Cables pass up the middle of a robot's main vertical joint, and gear oil surrounds them. This tube keeps the two apart.

Heights are from the reducer's fixed lower face. A lip seal for a 110 mm shaft sits there from 2 to 12 mm. The tube turns with the column above, at up to 105° a second against that seal. Between 128 and 243 mm a hollow gear with a 116 mm bore spins round it. The column has a 110 mm bore that ends at a flat pad at 300 mm, with an O-ring in a recess at the top. On the pad lies a 6 mm steel ring with a 108.2 mm bore, which must carry the tube and be oil-tight with it.

It goes in from above, through the O-ring and then the lip seal, without cutting either. Leave the cables as much bore as you can. 500 a year.

Two seals settle the outside and the cables want the inside, so the wall is thin: 109.8 mm outside, 100 inside. That leaves 3.1 mm to the spinning gear. S355 drawn tube is turned at both ends and welded to its ring. Only then is it ground and hard-chromed, because welding would distort a finished surface. The lip slides at π × 0.11 m × 105/360 = 0.10 m/s, on chrome that resists wear by dust.

The tube is 305 mm long and starts 1 mm above the reducer's face, so it passes right through the lip seal. Its upper 6 mm is a 108 mm spigot, whose shoulder sets the ring square and at the right height for the weld.

The lower end tapers at 15° over 4 mm to about 107.7 mm, with both edges of the taper rounded. It opens the O-ring and then the lip gently. The inner edge has a 0.6 mm chamfer.

CAD program (build123d, mm):

```python
"""A1 cable tube. z is 0 at its lower end, 1 mm above the reducer's lower face."""

import math
from types import SimpleNamespace as Sizes
from build123d import *

EASY_PLAY = 0.2
M23, M40 = Sizes(d=23, flange=30, up=26, out=30), Sizes(d=40, flange=42, up=34, out=40)
MAIN_MOTOR = Sizes(name="Main motor", flange=190, corner=244, body=172, thick=16, length=268, pilot=180, pcd=215, m=12, screw=35,
                   shaft=32, out=58, key=10, key_top=19, hub=50, bearing=(35, 72, 17), sockets=((M40, 135), (M23, 205)), rated=27, peak=80, amps=19, kg=26)
WRIST_MOTOR = Sizes(name="Wrist motor", flange=122, corner=154, body=108, thick=12, length=235, pilot=110, pcd=130, m=8, screw=25,
                    shaft=24, out=50, key=8, key_top=15, hub=40, bearing=(25, 52, 15), sockets=((M23, 150), (M23, 195)), rated=11, peak=35, amps=7.5, kg=11)
REDUCERS = {
    "A1": Sizes(hub=380, pilot=430, nose=432, flange=510, case_z=(17, 60, 142, 150), sunk=(40, 9), end=146, planet_z=(150, 170), bore=120,
                case_bolts=(476, 20, 16, 70), hub_bolts=(324, 18, 16, 55), pins=(52, 190, 10, 2.2), race=(360, 410, 20), disc=(58, 24),
                cranks=(30, 44, 56), module=2, teeth=(80, 50), offset=(2, 22, 146), motor=MAIN_MOTOR, motor_z=300, rated=3920, kg=120),
    "A2": Sizes(hub=310, pilot=356, nose=356, flange=410, case_z=(12, 50, 90, 136), sunk=(0, 0), end=138, planet_z=(142, 158), bore=60,
                case_bolts=(384, 24, 12, 60), hub_bolts=(276, 18, 16, 70), pins=(52, 156, 9, 1.8), race=(300, 340, 18), disc=(54, 24),
                cranks=(30, 44, 56), module=1.5, teeth=(20, 92), offset=None, motor=MAIN_MOTOR, motor_z=-45, rated=7000, kg=98),
    "A3": Sizes(hub=222, pilot=264, nose=264, flange=312, case_z=(12, 40, 75, 122), sunk=(0, 0), end=124, planet_z=(128, 144), bore=40,
                case_bolts=(288, 24, 12, 60), hub_bolts=(192, 18, 12, 50), pins=(52, 116, 7, 1.4), race=(214, 250, 16), disc=(48, 22),
                cranks=(25, 38, 47), module=1.5, teeth=(17, 71), offset=None, motor=MAIN_MOTOR, motor_z=265, rated=4410, kg=50),
    "A5": Sizes(hub=176, pilot=202, nose=202, flange=240, case_z=(8, 26, 50, 84), sunk=(0, 0), end=86, planet_z=(89, 101), bore=44,
                case_bolts=(222, 16, 8, 40), hub_bolts=(148, 12, 10, 40), pins=(40, 87, 6, 1.3), race=(168, 190, 11), disc=(34, 15),
                cranks=(17, 26, 32), module=1.25, teeth=(18, 58), offset=None, motor=WRIST_MOTOR, motor_z=-30, rated=1225, kg=19),
    "A6": Sizes(hub=176, pilot=202, nose=202, flange=240, case_z=(6, 14, 63, 78), sunk=(0, 0), end=82, planet_z=(86, 98), bore=70,
                case_bolts=(222, 16, 8, 65), hub_bolts=(152, 12, 8, 25), pins=(52, 88, 5, 1), race=(168, 190, 10), disc=(30, 13),
                cranks=(14, 22, 26), module=1.5, teeth=(57, 30), offset=(1.5, 46, 128), motor=WRIST_MOTOR, motor_z=208, rated=490, kg=17),
}
HOLLOWS = {"A1": Sizes(bore=116, wheel_z=(200, 216), bearing=(130, 165, 18), bearing_z=225, tube=(110, 100), flange=142, pcd=128, motor_angle=0, motor_turn=0),
           "A6": Sizes(bore=68, wheel_z=(128, 142), bearing=(75, 95, 10), bearing_z=178, tube=(65, 60), flange=100, pcd=84, motor_angle=216, motor_turn=126)}


def outline(corners):
    """A closed wire through corners (x, y) or (x, y, radius)."""
    points, arcs = [Vector(*c[:2]) for c in corners], []
    for k, corner in enumerate(corners):
        here, radius = points[k], corner[2] if len(corner) > 2 else 0
        back, on = (points[k - 1] - here).normalized(), (points[(k + 1) % len(points)] - here).normalized()
        half = math.radians(back.get_angle(on)) / 2
        leg = radius / math.tan(half)
        arcs.append((here + back * leg, here + (back + on).normalized() * (radius / math.sin(half) - radius), here + on * leg) if radius else (here,))
    edges = []
    for arc, following in zip(arcs, arcs[1:] + arcs[:1]):
        edges += [Edge.make_three_point_arc(*arc)] if len(arc) > 1 else []
        edges += [Edge.make_line(arc[-1], following[0])] if (arc[-1] - following[0]).length > 1e-6 else []
    return Wire(edges)


def sketch(corners, plane=Plane.XY):
    face = Face(outline(corners))
    return plane.location * (face if face.normal_at().Z > 0 else -face)


def turned(profile, plane=Plane.XY, mode=Mode.ADD):
    return revolve(plane.location * sketch(profile, Plane.XZ), Axis(plane.origin, plane.z_dir), mode=mode)


def revolved(*profiles):
    """A part that is one or more profiles turned about z."""
    with BuildPart() as part:
        for profile in profiles:
            turned(profile)
    return part.part


TUBE_FLANGE, TUBE_SHOULDER = 6, 1  # the flange is welded on against a shoulder
TUBE_LEAD = Sizes(angle=15, length=4, tip=0.5, crest=3)  # ISO 3601-2: a taper with both edges rounded leads the lower end into its O-ring and its lip seal


def cable_tube_length(axis):
    return REDUCERS[axis].motor_z + TUBE_FLANGE - 1


def cable_tube_profile(axis, ground=True):
    (outer, inner), top, lead = (d / 2 for d in HOLLOWS[axis].tube), cable_tube_length(axis), TUBE_LEAD
    r, spigot = outer - ground * EASY_PLAY / 2, outer - TUBE_SHOULDER
    taper = [(r - lead.length * math.tan(math.radians(lead.angle)), 0, lead.tip), (r, lead.length, lead.crest)]
    return [(inner, 0.6), (inner + 0.6, 0), *taper, (r, top - TUBE_FLANGE), (spigot, top - TUBE_FLANGE), (spigot, top), (inner, top)]


axis = "A1"

result = revolved(cable_tube_profile(axis))
```
